Twenty times a year a grinder's oil pump has to be joined to its 0.55 kW, 1,400 rpm motor, and this part carries the 2.4 kg pump on the motor's face and keeps both shafts in line. The motor has a spigot 80 mm across and 3 mm high, four M6 threads 14 mm deep on a 100 mm circle at 45 degrees to the horizontal, and a shaft 40 mm long; the pump has a spigot 82.55 mm across and 6 mm high, two 11 mm holes 106.4 mm apart on the horizontal through its axis, and a shaft 32 mm long. Between them runs a clamped jaw coupling, 40 mm across and 66 mm long, which wants the shaft ends 16 mm apart and its screws within reach of a key, and a mounting plate lies 80 mm below the axis.

Alignment matters here, not strength: the motor's torque is only 550 W / 147 rad/s = 3.7 N·m. At 20 a year I turn the part from aluminium bar, with no casting pattern, and bore both spigot seats true to the flanges. Each has 0.04 mm of play.

The length is 40 + 16 + 32 = 88 mm, from the two shafts and the gap between them. A 66 mm bore leaves 13 mm round the coupling. The barrel outside is 86 mm, so the heads of the M6 screws, on their 100 mm circle, clear it by 2 mm.

Those heads sit between the two flanges. Four 8 mm holes through the pump flange, in line with them, let a key in. The pump flange is 130 mm across and 18 mm thick, tapped through for two M10 screws, and stays 15 mm above the mounting plate. A window in the barrel's underside gives access to the coupling's screws. The coupling's two 25 mm hubs lie at 15 to 40 mm and 56 to 81 mm from the motor's face, with their clamp screws near the middle of each hub, at about 27.5 and 68.5 mm. A plain 30 mm hole midway along the part would span 29 to 59 mm and miss them by 1.5 and 9.5 mm. So the window is a slot 30 mm wide and 58 mm long, from 19 to 77 mm. It cuts 7 mm into the back of the 18 mm pump flange, right out to the rim, as the key for the pump's hub passes there, and leaves 11 mm of flange. The screws are tightened before the mounting plate goes on, as that leaves only 80 - 43 = 37 mm under the barrel.

The part in build123d (millimetres):

```python
"""Bell housing."""

import math
from build123d import *

X, Y, Z = Vector(1, 0, 0), Vector(0, 1, 0), Vector(0, 0, 1)
ADD, CUT = Mode.ADD, Mode.SUBTRACT
STANDING = (Align.CENTER, Align.CENTER, Align.MIN)
PITCH = {3: 0.5, 4: 0.7, 5: 0.8, 6: 1, 8: 1.25, 10: 1.5, 12: 1.75, 16: 2}
CLEARANCE = {3: 3.4, 4: 4.5, 5: 5.5, 6: 6.6, 8: 9, 10: 11, 12: 13.5}
COUNTERBORE = {3: 6.5, 4: 8, 5: 10, 6: 11, 8: 15, 10: 18, 12: 20}
CAP_HEAD = {3: (5.5, 2.5), 4: (7, 3), 5: (8.5, 4), 6: (10, 5), 8: (13, 6), 10: (16, 8), 12: (18, 10)}  # across, key
BUTTON_HEAD = {3: (5.7, 1.65, 2), 4: (7.6, 2.2, 2.5), 5: (9.5, 2.75, 3), 6: (10.5, 3.3, 4)}  # across, high, key
HEXAGON = {6: (10, 4, 5.2), 8: (13, 5.3, 6.8), 10: (16, 6.4, 8.4), 12: (18, 7.5, 10.8)}  # flats, head, nut
CAP = "ISO4762"
BUTTON = "ISO7380"
HEX = "ISO4017"


def facing(at, way, across=None):
    """A place whose z points along way, and whose x points along across."""
    way = Vector(way)
    return Plane(at, x_dir=across or (Y * way.X if abs(way.X) > 0.99 else X), z_dir=way).location


def grid(xs, ys, zs):
    """Every point with one of these x, y and z."""
    xs, ys, zs = [v if isinstance(v, (tuple, list, range)) else [v] for v in (xs, ys, zs)]
    return [(x, y, z) for x in xs for y in ys for z in zs]


def both(half, middle=0):
    return (middle - half, middle + half)


def polar(radius, angle, centre=(0, 0)):
    return (centre[0] + radius * math.cos(math.radians(angle)), centre[1] + radius * math.sin(math.radians(angle)))


def bolt_circle(x, d, n, start=0):
    """Points round the x axis."""
    return [(x, *polar(d / 2, start + k * 360 / n)) for k in range(n)]


class Screws:
    """Like screws of one joint: places under their heads, the way the heads look, and the grip down to the tapped face."""

    def __init__(self, kind, d, length, way, grip, places):
        self.kind, self.d, self.length, self.way, self.grip, self.places = kind, d, length, way, grip, places
        self.standard = f"{kind} M{d}x{length}"

    def seats(self, frame=Location(), down=0):
        return [frame * facing(at, self.way) * Pos(0, 0, -down) for at in self.places]

    def clear(self, frame=Location(), sunk=0):
        """Drills the clearance holes, with counterbores if the heads are sunk."""
        r, wide = CLEARANCE[self.d] / 2, COUNTERBORE[self.d] / 2
        top = [(0, r), (0, wide), (sunk, wide), (sunk, 0)] if sunk else [(0, r), (0, 0)]
        sink([(-self.grip, 0), (-self.grip, r), *top], self.seats(frame))

    def tap(self, frame=Location(), through=0):
        add(self.tapped(frame, through), mode=CUT)

    def tapped(self, frame, through=0):
        """The tapped holes, through a wall, or blind: two pitches past the tip, and drilled two more."""
        r, pitch = self.d / 2, PITCH[self.d]
        deep = through or math.ceil(self.length - self.grip + 2 * pitch)
        core = [(-deep, 0)] if through else [(-deep, r - pitch / 2), (-deep - 2 * pitch, r - pitch / 2), (-deep - 2 * pitch, 0)]
        return holes([(0, 0), (0, r), (-deep, r), *core], self.seats(frame, self.grip))

    def piece(self):
        return make_screw(self.kind, self.d, self.length)

    def copies(self, *frames):
        return copies(self.piece(), [seat for frame in frames for seat in self.seats(frame)])


PUMP_MOTOR_SIZE = {"axis": 80, "body": 156, "long": 237, "face": 120, "spigot": 80, "circle": 100, "feet": (125, 100, 50), "box": (82, 124), "shaft": (19, 40, 6)}  # IEC 80 B34
BELL_L = 88
PUMP_SPIGOT = 82.55
BELL_SCREWS = Screws(CAP, 6, 25, -X, 14, bolt_circle(-14, PUMP_MOTOR_SIZE["circle"], 4, 45))
PUMP_SCREWS = Screws(CAP, 10, 30, -X, 14, grid(-BELL_L - 14, both(53.2), 0))


def copies(piece, places, frame=Location()):
    return [frame * place * piece for place in places]


def outline(points):
    """A sketch through the corners (u, v) or (u, v, radius)."""
    area = sum(a[0] * b[1] - b[0] * a[1] for a, b in zip(points, [*points[1:], points[0]]))
    with BuildSketch() as sketch:
        Polygon(*[p[:2] for p in (points if area > 0 else points[::-1])], align=None)
        for u, v, *radius in points:
            if radius and radius[0]:
                fillet(sketch.vertices().sort_by_distance((u, v, 0))[0], radius[0])
    return sketch.sketch


def prism(shape, axis, span, mode=ADD):
    """Extrudes corners or a sketch over a span of an axis; (u, v) are (y, z) on X, (x, z) on Y and (x, y) on Z."""
    plane = Plane.YZ if axis is X else Plane.XZ if axis is Y else Plane.XY
    sketch = outline(shape) if isinstance(shape, list) else shape
    extrude(Pos(axis * min(span)) * plane.location * sketch, amount=abs(span[1] - span[0]), dir=axis, mode=mode)


def boss(d, places, way, length, mode=ADD):
    """Cylinders from a point, or from each of a list, along a way."""
    with Locations(*[Plane(at, z_dir=way).location for at in (places if isinstance(places, list) else [places])]):
        Cylinder(d / 2, length, align=STANDING, mode=mode)


def bore(d, places, way, depth):
    boss(d, places, way, depth, CUT)


def turn(profile, axis=Z, mode=ADD, at=(0, 0, 0)):
    """Revolves the corners (place along the axis, radius[, fillet]) about the axis through at."""
    plane = Plane(at, x_dir=axis, z_dir=Y if axis is Z else Z)
    revolve(plane.location * outline(profile), Axis(at, axis), mode=mode)


def steps(start, *lands, hole=0, edge=0):
    """A turned profile from start: each land is (diameter, where it ends); edge chamfers both ends."""
    points, place = [], start
    for d, end in lands:
        points, place = [*points, (place, d / 2), (end, d / 2)], end
    if edge:
        first, last = points[0][1], points[-1][1]
        points = [(start, first - edge), (start + edge, first), *points[1:-1], (place - edge, last), (place, last - edge)]
    return [(start, hole / 2), *points, (place, hole / 2)]


def holes(profile, places):
    with BuildPart() as hole:
        turn(profile)
    return copies(hole.part, places)


def sink(profile, places):
    """Cuts a stepped hole at each place."""
    add(holes(profile, places), mode=CUT)


def hexagon(flats, axis, span, mode=ADD, centre=(0, 0)):
    prism([polar(flats / math.sqrt(3), 60 * k, centre) for k in range(6)], axis, span, mode)


def make_screw(kind, d, length):
    with BuildPart() as screw:
        shank = [(-length, 0), (-length, 0.4 * d), (0.1 * d - length, d / 2), (0, d / 2)]
        if kind == CAP:
            across, key = CAP_HEAD[d]
            turn([*shank, (0, across / 2), (0.9 * d, across / 2), (d, 0.45 * across), (d, 0)])
            hexagon(key, Z, (0.45 * d, d), CUT)
        elif kind == BUTTON:
            across, high, key = BUTTON_HEAD[d]
            turn([*shank, (0, across / 2), (0.15 * high, across / 2), (0.65 * high, 0.39 * across), (high, 0.25 * across), (high, 0)])
            hexagon(key, Z, (0.4 * high, high), CUT)
        else:
            turn([*shank, (0, 0)])
            if kind == HEX:
                hexagon(HEXAGON[d][0], Z, (0, HEXAGON[d][1]))
            else:
                hexagon(d / 2, Z, (-0.4 * d, 0), CUT)
    return screw.part


with BuildPart() as bell:
    turn(steps(-BELL_L, (130, 18 - BELL_L), (86, -14), (120, 0), edge=1), X)
    turn(steps(-BELL_L, (PUMP_SPIGOT + 0.04, 7 - BELL_L), (66, -4), (PUMP_MOTOR_SIZE["spigot"] + 0.04, 0)), X, CUT)
    prism([(-77, -15, 10), (-19, -15, 10), (-19, 15, 10), (-77, 15, 10)], Z, (-66, 0), CUT)  # window for the key to both clamp screws, out through the pump flange's rim
    bore(8, [(-BELL_L, y, z) for _, y, z in BELL_SCREWS.places], X, 18)  # ways for the key
    BELL_SCREWS.clear()
    PUMP_SCREWS.tap(through=18)

result = bell.part
```
